A round robot of 5.9 kg needs an upper body part that two hands can lift it by and that carries the cover of its neck. Sizes are in mm from the floor point at the centre; bearings run from the front to either side.
- Sits on a flat shell at z 93, within 177 radius. M3 screws come from below at radius 131 (44°), 133 (54°) and 152 (161°).
- A removable deck, 114 in radius in front and widening to 125 beside the neck, fills the middle.
- Neck cover: hollow, 2.5 wall, 80 wide, y 103 to 159 at z 195; located here and held by two M3 screws in its back at x ±23, z 196.
- A metal spine, 26 wide, rises through the neck.
- Light strips lie on the shell at radius 143, 106°, and must shine through opal panels by the hands.
- Lifting: 30 N a hand, doubled for jerks.
- Visible surface.
- 20 a year.

Handles and neck foot flow into each other, so one piece avoids seams where hands pull. At 20 a year I sinter it in PA12, on edge, then sand and paint it.

The body is low in front and rises to z 168 behind. Each side has a hand opening 35 mm high, with its sill at z 102. From 60° back the ring is hollow with a 3 mm wall and open below, so the powder falls out and the light strips find room. The lining of each opening is left out at its sill and rear end, where the opal panels go. The thin front rails stay solid.

The lower edges of both handles, where the fingers pull, are rounded to a radius of 3 mm. Left plain, they would be sharp corners of about 75° under fingers that carry 30 N, and 60 N in a jerk, and sanding would only break them. The rounding leaves about 3 mm of wall at the corner. It fades out over the last eighth of each edge, toward the tips of the opening, where the edge slopes down out of the grip and the opal panels begin.

The neck's foot is part of the ring, joined to it by a cove of 16 mm radius at the bottom. Above the seam a spigot runs up to z 210 inside the neck cover with 0.3 mm of play; two bosses in it take the M3 inserts.

The six screws from below get 5 mm holes for wide brass inserts, M3 x 6 with a 5.6 mm knurl (the two in the spigot are the usual kind for a 4 mm hole), because threads cut in nylon would wear with repeated service.

CAD program (build123d, mm):

```python
"""Ring. Both handles and the foot of the neck."""

import math
from bisect import bisect
from functools import cache
from itertools import accumulate
from build123d import *

SIDES = (1, -1)  # left, right
WALL = 2.5  # sintered shells
M3_INSERT = (5, 6)
BODY_R = 177
CREASE_Z = 93
RING_ROWS = [
    (30, 140, 139, 116, 115, 94.5, 0),
    (35, 140, 138, 116, 115, 97, 0),
    (41, 140, 136, 117, 115, 105, 0),
    (46, 140.5, 135, 118, 115, 114, 0),
    (52, 142, 135, 120, 115, 125, 0),
    (58, 144.5, 137, 122, 115, 134, 0),
    (65, 150, 141, 125, 115, 141, 0),
    (78, 165, 149, 131, 116, 151, 0.5),
    (85, 173, 153, 133, 117, 155, 1),
    (95, BODY_R, 156, 135, 118, 159, 1.5),
    (115, BODY_R, 160, 139, 120, 162, 2.5),
    (135, BODY_R, 166, 145, 124, 164, 3),
    (160, BODY_R, 170, 149, 126, 167, 2),
    (180, BODY_R, 170, 149, 126, 168, 2),
]
RING_STEP, RING_EDGE = 5, 3
RING_WALL, RING_ROOM_FROM = 3, 60  # hollow from this bearing on
SILL = [(57, 58, 104), (60, 61, 102.5), (66, 66, 102), (80, 80, 102), (95, 94, 102), (110, 106, 102), (124, 117, 102), (136, 126, 104.5), (145, 132, 110), (152, 137.5, 118), (155, 140, 127)]
ROOF = [SILL[0], (60, 61, 110), (64, 64, 117), (70, 70, 125), (78, 78, 131), (88, 88, 135), (102, 101, 136.5), (118, 114, 137), (134, 127, 137.5), (145, 134, 136.5), (152, 138, 133), SILL[-1]]
HANDLE_BEARING, HANDLE_SPAN = 103, (70, 185)  # the opening's middle, and how far it is cut along that bearing
HANDLE_ROUND = [(0.03, 0.15), (0.12, 3), (0.88, 3), (0.97, 0.15)]  # of the handle's lower edges: part of their length, radius
PANEL_TOP = 126
RING_SCREWS = [(131, 44), (133, 54), (152, 161)]  # radius, bearing
NECK_ROWS = [
    (90, 46, 110, 148, 164, 2),
    (130, 44, 108, 151, 166, 2),
    (165, 42, 106, 153, 166, 2),
    (195, 40, 103, 145, 159, 2),
    (222, 37, 96, 135, 149, 2),
    (245, 33, 85, 125, 140, 2.1),
    (277, 26, 71, 111, 126, 2.6),
    (303, 21, 58, 94, 110, 3.6),
    (320, 18.5, 51, 79, 95, 4),
    (335, 17, 48, 68, 83, 4),
]
NECK_BACK_FULLNESS = 3.5
BLEND_R, BLEND_Z = (16, 4), (92, 164)  # the cove between neck and ring, at its foot and under the rim
SEAM = [(117, 200), (128, 193), (141, 184), (170, 181)]  # y, z of the cross seam behind its level front
SPIGOT_TOP = 210
SPIGOT_PLAY = 0.3
NECK_SCREW_X, NECK_SCREW_Z = 23, 196  # in the back


def polar(radius, bearing):
    """A point in plan; the bearing runs from the front toward the left."""
    return radius * math.sin(math.radians(bearing)), -radius * math.cos(math.radians(bearing))


def both(points):
    """Each point of the left side, and its twin on the right."""
    return [(s * p[0], *p[1:]) for p in points for s in SIDES]


def between(rows, at):
    """The row at a value of the first column, on curves through the rows that never overshoot them."""
    rates = [[(v - u) / (b[0] - a[0]) for u, v in zip(a, b)] for a, b in zip(rows, rows[1:])]
    slopes = [rates[0], *([2 * p * q / (p + q) if p * q > 0 else 0 for p, q in zip(a, b)] for a, b in zip(rates, rates[1:])), rates[-1]]
    k = min(max(bisect([r[0] for r in rows], at) - 1, 0), len(rows) - 2)
    h = rows[k + 1][0] - rows[k][0]
    t = (at - rows[k][0]) / h
    return [(1 + 2 * t) * (1 - t) ** 2 * a + t * (1 - t) ** 2 * h * p + t * t * (3 - 2 * t) * b + t * t * (t - 1) * h * q for a, b, p, q in zip(rows[k], rows[k + 1], slopes[k], slopes[k + 1])]


def slab(x, y, z):
    """A box between two values on each axis."""
    return Solid.make_box(abs(x[1] - x[0]), abs(y[1] - y[0]), abs(z[1] - z[0]), Plane((min(x), min(y), min(z))))


def posts(points, d, z0, z1):
    """Upright cylinders at points in plan."""
    return [Solid.make_cylinder(d / 2, abs(z1 - z0), Plane((x, y, min(z0, z1)))) for x, y in points]


def about(middle, size):
    """The two ends of a size about its middle."""
    return middle - size / 2, middle + size / 2


def twin(shape):
    """A shape of the left side, and its mirror image."""
    return [shape, shape.mirror(Plane.YZ)]


def on_bearing(bearing):
    """A plane on the floor whose x points outward along a bearing."""
    return Plane((0, 0, 0), x_dir=(*polar(1, bearing), 0))


def ring_row(bearing):
    return between(RING_ROWS, min(bearing, 360 - bearing))[1:]


def ring_section(bearing, inset):
    """The ring's outline in an upright plane through the middle, less a wall."""
    foot_out, top_out, top_in, foot_in, top, crown = ring_row(bearing)
    low, top = CREASE_Z - 0.5, top - inset
    at = lambda r, z: Vector(*polar(r, bearing), z)
    a, b, c, d = at(foot_out - inset, low), at(top_out - inset, top), at(top_in + inset, top), at(foot_in + inset, low)
    belly = at((foot_out + top_out) / 2 - inset + 2 * crown, (low + top) / 2)
    edge = min(RING_EDGE, 0.25 * (top - low))
    toward = lambda p, q: p + (q - p).normalized() * edge
    curves = [(a, belly, toward(b, belly)), (toward(b, belly), b, toward(b, c)), (toward(b, c), toward(c, b)), (toward(c, b), c, toward(c, d)), (toward(c, d), d), (d, a)]
    return Wire([Edge.make_bezier(*points) for points in curves])


@cache
def ring_body(inset=0):
    """The ring, or with an inset the room inside it."""
    start = RING_ROOM_FROM if inset else RING_ROWS[0][0]
    return Solid.make_loft([ring_section(b, inset) for b in range(start, 361 - start, RING_STEP)])


@cache
def handle_opening(grow=0):
    """What is cut through the left side of the ring, larger by a lining if grown."""
    way = Vector(*polar(1, HANDLE_BEARING))

    def point(row, far, lift, run):
        inner, outer, z = row
        rise = lambda b: (z - CREASE_Z) / (ring_row(b)[4] - CREASE_Z)
        p = Vector(*polar(ring_row(inner)[3] + (ring_row(inner)[2] - ring_row(inner)[3]) * rise(inner), inner + run), z + lift)
        q = Vector(*polar(ring_row(outer)[0] + (ring_row(outer)[1] - ring_row(outer)[0]) * rise(outer), outer + run), z + lift)
        return p + (q - p) * ((far - p.dot(way)) / (q - p).dot(way))

    def curve(rows, far, sign):
        last, turn = len(rows) - 1, grow * 0.45  # degrees that make a lining's thickness
        shifts = [(0, -3 * turn), *[(sign * grow, 0)] * (last - 3), (sign * grow * 0.9, turn * 0.5), (sign * grow * 0.6, turn * 0.9), (0, turn * 1.2)]
        steps = [0, *accumulate(math.hypot(b[0] - a[0], (b[2] - a[2]) / 2.5) for a, b in zip(rows, rows[1:]))]
        return Edge.make_spline([point(row, far, *shift) for row, shift in zip(rows, shifts)], parameters=steps)

    return Solid.make_loft([Wire([curve(SILL, far, -1), curve(ROOF, far, 1)]) for far in HANDLE_SPAN], ruled=True)


def handle_rounds(faces, count=40):
    """What rounds the left handle's two lower edges, where the fingers pull; it fades out toward the opening's tips."""
    sill, roof = sorted(faces.sort_by(Axis.X)[-2:], key=lambda face: face.center().Z)
    start, end, rounds = HANDLE_ROUND[0][0], HANDLE_ROUND[-1][0], []
    for edge in [e for e in roof.edges() if e not in sill.edges()]:
        wall, sections = next(face for face in faces if face != roof and edge in face.edges()), []
        for k in range(count + 1):
            t = start + (end - start) * k / count
            spot, radius = edge @ t, between(HANDLE_ROUND, t)[1]
            a, b = wall.normal_at(spot), roof.normal_at(spot)
            outward = (a + b).normalized()
            centre = spot - outward * ((radius - 0.1) / outward.dot(a))  # the arc ends 0.1 outside both faces, and so cuts them cleanly
            on_wall, middle, on_roof = (centre + way * radius for way in (a, outward, b))
            corner = centre + outward * (radius / outward.dot(a) + 1)
            sections.append(Wire([Edge.make_three_point_arc(on_wall, middle, on_roof), Edge.make_line(on_roof, corner), Edge.make_line(corner, on_wall)]))
        rounds.append(Solid.make_loft(sections))
    return rounds


def panel_zone(play=0):
    """Where the lining of the left opening is the light panel: its sill and its rear end."""
    with BuildPart() as zone:
        with BuildSketch(Plane.YZ):
            front, step = -BODY_R, 30
            Polygon((front, CREASE_Z - 5), (BODY_R, CREASE_Z - 5), (BODY_R, PANEL_TOP - play), (step + play, PANEL_TOP - play), (step + play, SILL[0][2] + 1 - play), (front, SILL[0][2] + 1 - play), align=None)
        extrude(amount=2 * BODY_R)
    return zone.part


def neck_section(z, inset):
    """The neck's level outline, less a wall: a bulging front and a flat back."""
    _, half, front, mid, back, full = between(NECK_ROWS, z)
    above = between(NECK_ROWS, z + 1)
    half, front, back = half - inset, front + inset * math.hypot(1, above[2] - front), back - inset * math.hypot(1, above[4] - back)
    edges = []
    for deep, power in ((front - mid, full), (back - mid, NECK_BACK_FULLNESS)):
        turns = [k * math.pi / 200 for k in range(201)]
        fine = [Vector(half * math.copysign(abs(math.cos(t)) ** (2 / power), math.cos(t)), mid + deep * (math.sin(t) ** (2 / power) if 0 < k < 200 else 0), z) for k, t in enumerate(turns)]
        run = [0, *accumulate((b - a).length for a, b in zip(fine, fine[1:]))]
        spots = [(bisect(run, s := run[-1] * k / 12) - 1, s) for k in range(1, 12)]
        points = [fine[0], *(fine[i] + (fine[i + 1] - fine[i]) * ((s - run[i]) / (run[i + 1] - run[i])) for i, s in spots), fine[-1]]
        ways = [Vector(0, math.copysign(run[-1] / 12, way * deep), 0) for way in (1, -1)]
        edges.append(Edge.make_spline(points, ways, parameters=list(range(13)), scale=False))
    return Wire(edges)


@cache
def neck_body(z0, z1, inset=0, inset_at_top=None):
    """The neck between two heights, or with an inset the room inside it."""
    count = max(round((z1 - z0) / 9), 5)
    grown = 0 if inset_at_top is None else inset_at_top - inset
    return Solid.make_loft([neck_section(z0 + (z1 - z0) * k / count, inset + grown * min(1.4 * k / count, 1)) for k in range(count + 1)])


def neck_blend():
    """The cove between the neck's left side and the ring's inner wall: a ball rolls along both."""
    _, _, top_in, foot_in, top, _ = ring_row(165)
    sections = []
    for rise in (k / 12 for k in range(13)):
        z, radius = BLEND_Z[0] + (BLEND_Z[1] - BLEND_Z[0]) * rise, BLEND_R[0] + (BLEND_R[1] - BLEND_R[0]) * rise**3
        _, half, front, mid, _, _ = between(NECK_ROWS, z)
        wall = foot_in + (top_in - foot_in) * (z - CREASE_Z) / (top - CREASE_Z)
        normal = lambda t: Vector((mid - front) * math.sin(t), -half * math.cos(t)).normalized()
        ball = lambda t: Vector(half * math.sin(t), mid - (mid - front) * math.cos(t)) + normal(t) * radius
        t = min((k / 1000 for k in range(1600)), key=lambda t: abs(ball(t).length + radius - wall))
        centre, outward = ball(t) + Vector(0, 0, z), ball(t).normalized()
        inward = (outward - normal(t)).normalized()
        a, middle, b = (centre + way * (radius + 0.25) for way in (-normal(t), inward, outward))
        corner = centre + inward * (radius / inward.dot(outward) + 2)
        sections.append(Wire([Edge.make_three_point_arc(a, middle, b), Edge.make_line(b, corner), Edge.make_line(corner, a)]))
    return Solid.make_loft(sections)


def above_seam(lift=0):
    """All that lies above the neck's cross seam."""
    with BuildPart() as zone:
        with BuildSketch(Plane.YZ):
            with BuildLine():
                seam = Spline(*[(y, z + lift) for y, z in SEAM], tangents=((1, 0), (1, 0)))
                Polyline(seam @ 1, (SEAM[-1][0], 400), (0, 400), (0, SEAM[0][1] + lift), seam @ 0)
            make_face()
        extrude(amount=60, both=True)
    return zone.part


def neck_screw_planes():
    """On the skin of the neck's back, looking out of it."""
    _, half, _, mid, back, _ = between(NECK_ROWS, NECK_SCREW_Z)
    y = mid + (back - mid) * (1 - (NECK_SCREW_X / half) ** NECK_BACK_FULLNESS) ** (1 / NECK_BACK_FULLNESS)
    return [Plane((s * NECK_SCREW_X, y, NECK_SCREW_Z), z_dir=(s * 0.1, 1, 0.33)) for s in SIDES]


def neck_room():
    """The room in the neck's foot, which narrows under the spigot."""
    low, high, count = NECK_ROWS[0][0] + 1, SPIGOT_TOP + 2, 14
    wall = lambda z: between([(low, WALL), (140, WALL), (172, 2 * WALL + SPIGOT_PLAY), (high, 2 * WALL + SPIGOT_PLAY)], z)[1]
    return Solid.make_loft([neck_section(z := low + (high - low) * k / count, wall(z)) for k in range(count + 1)])


lining = handle_opening(RING_WALL).cut(panel_zone())
spigot_from = SEAM[-1][1] - 6
with BuildPart() as ring:
    add(ring_body())
    add(twin(handle_opening()), mode=Mode.SUBTRACT)
    add([piece for left in handle_rounds(ring.faces()) for piece in twin(left)], mode=Mode.SUBTRACT)
    add(neck_body(NECK_ROWS[0][0], SPIGOT_TOP).cut(above_seam()))
    add(twin(neck_blend()))
    add(neck_body(spigot_from, SPIGOT_TOP, WALL + SPIGOT_PLAY))
    add(ring_body(RING_WALL).cut(*twin(lining)), mode=Mode.SUBTRACT)
    add(neck_room(), mode=Mode.SUBTRACT)
    split(bisect_by=Plane.XY.offset(CREASE_Z), keep=Keep.TOP)
    radius, bearing = RING_SCREWS[-1]
    add(posts(both([polar(radius, bearing)]), M3_INSERT[0] + 2 * WALL, CREASE_Z, CREASE_Z + 10))  # rear bosses, each on a rib to the wall
    add([on_bearing(s * bearing) * slab((radius, BODY_R - 1.5), about(0, WALL), (CREASE_Z, CREASE_Z + 10)) for s in SIDES])
    add(posts(both([polar(*s) for s in RING_SCREWS]), M3_INSERT[0], CREASE_Z, CREASE_Z + M3_INSERT[1] + 1.5), mode=Mode.SUBTRACT)  # for M3 inserts
    for place in neck_screw_planes():
        add(Solid.make_cylinder(4.2, 7.5, place.offset(-11)))
        add(Solid.make_cylinder(2, 12, place.offset(-12)), mode=Mode.SUBTRACT)

result = ring.part
```
